The hand squeezes this handle to straighten a toggle, which shuts a pair of locking clamp pliers. Datum: the front pivot; x runs along the handle to its free end, y toward the other handle.

- (0, 0): 6 mm rivet through the jaw's heel, 8 mm thick, which the handle must straddle and which swings through its back.
- (26, 11.3): 6 mm rivet through a toggle link 5 mm thick. Its front corner stops the opening on the handle.
- (81, 8): 3 mm rivet of a release lever 10.5 mm wide. The lever lies inside the handle, rocks 16.4° and needs a floor for its nose near x = 63.
- 7.7 kN at each of the first two rivets.
- At least four times as much leverage for the hand as the 28.3 mm between them.
- Comfortable in a bare hand; damp, spatter. 100,000 a year.

All three neighbours sit inside the handle, so it is an open channel, pressed from 2 mm C45 strip, then drilled in line, hardened and nickel plated.

Its width follows what it holds:

- 8.5 mm inside at the front, for the jaw's heel.
- 6.2 mm at the waist, which guides the link and shortens the rivet's span.
- 11 mm along the grip, for the lever with 0.25 mm a side.

The back is slotted to x = 14, so the heel can swing through. Each cheek takes 3.85 kN on a 6 mm rivet: 3,850 / (6 × 2) = 320 MPa of bearing pressure, which hardened C45 carries.

The handle ends at x = 135, 4.8 times the distance between the two toggle rivets. The channel grows shallower toward that end, which is rounded to 8 mm radius for the palm.

The part in CadQuery (millimetres):

```python
"""Moving handle."""

import cadquery as cq

JAW_T = 8
SIDE_PLAY, BRAZE_GAP = 0.25, 0.025  # on each side
FIXED_T = JAW_T + 2 * (SIDE_PLAY - BRAZE_GAP)  # thickness of the fixed jaw, from which the slot's width is worked out
SHEET = 2
LINK_T = 5
WAIST_PLAY = 0.6
FORK = JAW_T / 2 + SIDE_PLAY + SHEET
WAIST = LINK_T / 2 + WAIST_PLAY + SHEET
BEND_R = 2.5 * SHEET
JAW_SLOT = FIXED_T + BRAZE_GAP
C_IN_HANDLE, D_IN_HANDLE = (26, 11.3), (81, 8)
GRIP, FORK_END, HANDLE_END, END_R = 7.5, 14, 135, 8  # the back is slotted as far as the fork goes, for the jaw's heel
MOVING_RUNS = [[(-8, -9.5, FORK, BEND_R), (FORK_END, -3.1, FORK, BEND_R)],
               [(FORK_END, -3.1, FORK, BEND_R), (18, -2.1, WAIST, BEND_R)],
               [(18, -2.1, WAIST, BEND_R), (24, -0.7, WAIST, BEND_R), (32, 1, WAIST, BEND_R)],  # the waist guides the link
               [(32, 1, WAIST, BEND_R), (39, 2, 5.6, BEND_R), (47, 2.6, 7, BEND_R), (54, 2.6, GRIP, BEND_R)],
               [(54, 2.6, GRIP, BEND_R), (69, 0.8, GRIP, BEND_R), (85, -2.5, GRIP, 6)],  # a flat floor under the lever's nose
               [(85, -2.5, GRIP, 6), (102, -5.5, GRIP, 6.5), (118, -7.5, 8, 7.5), (136, -9, 8.5, 8)]]
MOVING_SIDE = [(-9, 4, 6.5), (-4, -8.5, 6.5), (6.5, -4, 0), (9, -12, 0), (136, -12, 0), (136, -7, 0), (131, -5.5, 10), (103, -1.5, 60),
               (81, 12.5, 16), (30, 19, 22)]
HANDLE_RIVET = (6, 7.5, 1.8, 2 * FORK)
LINK_RIVET = (6, 7.5, 1.8, 2 * WAIST)
LEVER_RIVET = (3, 4.5, 1, 2 * GRIP)
SEAT_PLAY = 0.1
HANDLE_HOLES = [((0, 0), HANDLE_RIVET[0] + SEAT_PLAY), (C_IN_HANDLE, LINK_RIVET[0] + SEAT_PLAY), (D_IN_HANDLE, LEVER_RIVET[0] + SEAT_PLAY)]


def outline(corners):
    """The side outline as a plate, each corner rounded to its own radius."""
    plate = cq.Workplane("XY").polyline([c[:2] for c in corners]).close().extrude(10, both=True)
    for x, y, radius in corners:
        if radius:
            plate = plate.edges(cq.selectors.NearestToPointSelector((x, y, 0))).fillet(radius)
    return plate


def trough(run, toward, wall=0):
    """The solid within a channel's outer face or, with wall, its inner face. It opens toward +y or -y."""
    far = toward * 30
    sections = []
    for x, back, half, radius in run:
        section = (
            cq.Sketch()
            .rect(abs(far - back) - 2 * wall, 2 * (half - wall))
            .vertices()
            .fillet(radius - wall)
            .reset()
            .faces()
            .val()
            .outerWire()
        )
        plane = cq.Plane.named("YZ", (x, (back + far) / 2, 0))
        sections.append(section.moved(cq.Location(plane)))
    return cq.Workplane(obj=cq.Solid.makeLoft(sections))


def channel(runs, toward, wall, side):
    """A pressed channel of one thickness, trimmed to its side outline."""
    part = cq.Workplane("XY")
    for run in runs:
        part = part.union(trough(run, toward).cut(trough(run, toward, wall)))
    return part.intersect(outline(side))


def spoon(runs, toward, wall, side):
    """A channel that runs out in a round end."""
    end = (
        cq.Workplane("XY")
        .box(200, 60, 2 * END_R + 0.5)
        .edges("|Y")
        .fillet(END_R)
        .translate((HANDLE_END - 100, 0, 0))
    )
    return channel(runs, toward, wall, side).intersect(end)


part = spoon(MOVING_RUNS, 1, SHEET, MOVING_SIDE)
part = part.cut(cq.Workplane("XY").box(30, 30, JAW_SLOT).translate((FORK_END - 15, 0, 0)))
for place, d in HANDLE_HOLES:
    part = part.cut(cq.Workplane("XY").moveTo(*place).circle(d / 2).extrude(20, both=True))

result = part
```
